In a small screw terminal, this part lifts the wire against a fixed contact as the screw turns. Dimensions are from the screw's axis and the board's top face; the wire enters from the front.

- Screw: M2.5 x 0.45. Its point stays at height 5.8, its head starts at 10.3, and its thread ends at 9.85.
- Contact: a bar 2.2 mm wide at heights 5.0 to 5.8, running front to back. A foot with its top at 1.4, which comes from behind, bends down from 1.05 mm behind the axis and ends 0.4 mm in front of it, is the lower stop. The bar's front end turns up into a lip 3.0 mm high overall and 2.5 mm wide across its barbs, over which this part is fitted.
- Travel: 2.5 mm, from open to touching the bar.
- Housing: the pocket is 4.2 mm wide and 4.4 long, narrowing to 4.03 x 4.23 at height 9.95, and must stop rotation. In front of it a channel, 2.6 mm wide, reaches 3.15 mm from the axis up to height 5.8.
- Wire: 0.14 to 1.5 mm², through a 2.5 mm square throat with its floor at 2.5, ending 3.1 mm from the axis. With the clamp shut, no wire may slip in underneath.
- Force 850 N, with half as much again in reserve.
- Quantity: 520,000 a year.

A frame round the contact's bar, threaded at the top and closed by a floor, turns the screw's push into a lift. It is 3.8 mm wide and 4 mm long, so the pocket keeps it from turning.

Folded strip would be cheaper, but a leaf inside 0.6 mm walls is 2.6 mm wide and leaves 0.05 mm beside an M2.5 thread. So I mould it in 42CrMo4 powder, sinter, tap, harden and nickel plate it. The solid roof is 1.2 mm thick, with 0.64 mm of steel beside the thread.

The floor carries the wire across a 2.6 mm span. At 1.1 mm thick it sees (850 × 2.6/4)/(4 × 1.1²/6) = 685 MPa, and 1,030 MPa with the reserve, which steel at about 42 HRC should bear. The window is 3.5 mm high and at its narrow back end 2.56 mm wide, and passes the lip with its barbs.

A guard hangs in front of the floor, with a rounded top edge to lead the wire in. With the clamp shut its lower edge is 0.2 mm above the throat's floor, less than the thinnest wire's 0.42 mm. A draft of 0.25° along the wire frees the part from the mould.

CAD program (FreeCAD, mm):

```python
"""Cage. Seamless steel frame, tapped through its roof; its thick floor lifts the wire against the contact."""

import math

import FreeCAD as App
import Part
from FreeCAD import Vector

CONTACT_T = 0.8
CONTACT_TOP = 5.8
CAGE_W, CAGE_L, CAGE_T, CAGE_R, CAGE_DRAFT = 3.8, 4, 0.6, 0.2, 0.25
FLOOR_T, ROOF_T, GUARD_GAP = 1.1, 1.2, 0.3
STROKE, ROOF_GAP, GUARD_Z = 2.5, 0.2, 0.2  # for wires of 0.14 to 1.5 mm2
CAGE_FLOOR = CONTACT_TOP - CONTACT_T - STROKE
FOOT_TOP = CAGE_FLOOR - FLOOR_T
FLOOR_W = CAGE_W - 2 * (CAGE_T + CAGE_R)
ROOF_Z = CONTACT_TOP + ROOF_GAP
CAGE_TOP = ROOF_Z + ROOF_T
SCREW_D = 2.5


def rounded_section(x, bottom, top, radius, y):
    """Rectangle rounded about the corner centres at -x and x, bottom and top."""
    centres = [(x, top), (-x, top), (-x, bottom), (x, bottom)]
    arcs = []
    for i, (cx, cz) in enumerate(centres):
        angles = [math.radians(90 * i + a) for a in (0, 45, 90)]
        arcs.append(
            Part.Arc(*[Vector(cx + radius * math.cos(a), y, cz + radius * math.sin(a)) for a in angles])
        )
    edges = []
    for i, arc in enumerate(arcs):
        edges.append(Part.LineSegment(arcs[i - 1].EndPoint, arc.StartPoint).toShape())
        edges.append(arc.toShape())
    return Part.Wire(edges)


def cage_prism(width, bottom, top):
    """The cage's outside or its window, drafted from the front face to the back."""
    x = width / 2 - CAGE_R
    back_r = CAGE_R - CAGE_L * math.tan(math.radians(CAGE_DRAFT))
    front_wire = rounded_section(x, bottom + CAGE_R, top - CAGE_R, CAGE_R, -CAGE_L / 2)
    back_wire = rounded_section(x, bottom + CAGE_R, top - CAGE_R, back_r, CAGE_L / 2)
    return Part.makeLoft([front_wire, back_wire], True, True)


def cage_window():
    """The room for the wire, the contact's arm and the screw's shank."""
    return cage_prism(CAGE_W - 2 * CAGE_T, CAGE_FLOOR, ROOF_Z)


tapped = True

front = -CAGE_L / 2
guard_back, guard_front = front - GUARD_GAP, front - GUARD_GAP - CAGE_T
cage = cage_prism(CAGE_W, FOOT_TOP, CAGE_TOP).cut(cage_window())

# Guard that leads the wire onto the floor, and shuts the way under it as the cage rises
x = -FLOOR_W / 2
outer_r = CAGE_T + CAGE_R
bend_y = guard_back + CAGE_R
outer_z, inner_z = CAGE_FLOOR - outer_r, FOOT_TOP - CAGE_R
c45 = math.cos(math.radians(45))
p1 = Vector(x, front, CAGE_FLOOR)
p2 = Vector(x, bend_y, CAGE_FLOOR)
p3 = Vector(x, guard_front, outer_z)
p4 = Vector(x, guard_front, GUARD_Z)
p5 = Vector(x, guard_back, GUARD_Z)
p6 = Vector(x, guard_back, inner_z)
p7 = Vector(x, bend_y, FOOT_TOP)
p8 = Vector(x, front, FOOT_TOP)
outer_mid = Vector(x, bend_y - outer_r * c45, outer_z + outer_r * c45)
inner_mid = Vector(x, bend_y - CAGE_R * c45, inner_z + CAGE_R * c45)
profile = Part.Wire([
    Part.LineSegment(p1, p2).toShape(),
    Part.Arc(p2, outer_mid, p3).toShape(),
    Part.LineSegment(p3, p4).toShape(),
    Part.LineSegment(p4, p5).toShape(),
    Part.LineSegment(p5, p6).toShape(),
    Part.Arc(p6, inner_mid, p7).toShape(),
    Part.LineSegment(p7, p8).toShape(),
    Part.LineSegment(p8, p1).toShape(),
])
guard = Part.Face(profile).extrude(Vector(FLOOR_W, 0, 0))
cage = cage.fuse(guard).removeSplitter()
if tapped:
    screw_bottom = CONTACT_TOP - CONTACT_T
    cage = cage.cut(
        Part.makeCylinder(SCREW_D / 2, CAGE_TOP - screw_bottom, Vector(0, 0, screw_bottom))
    )

result = cage
Part.show(result)
```
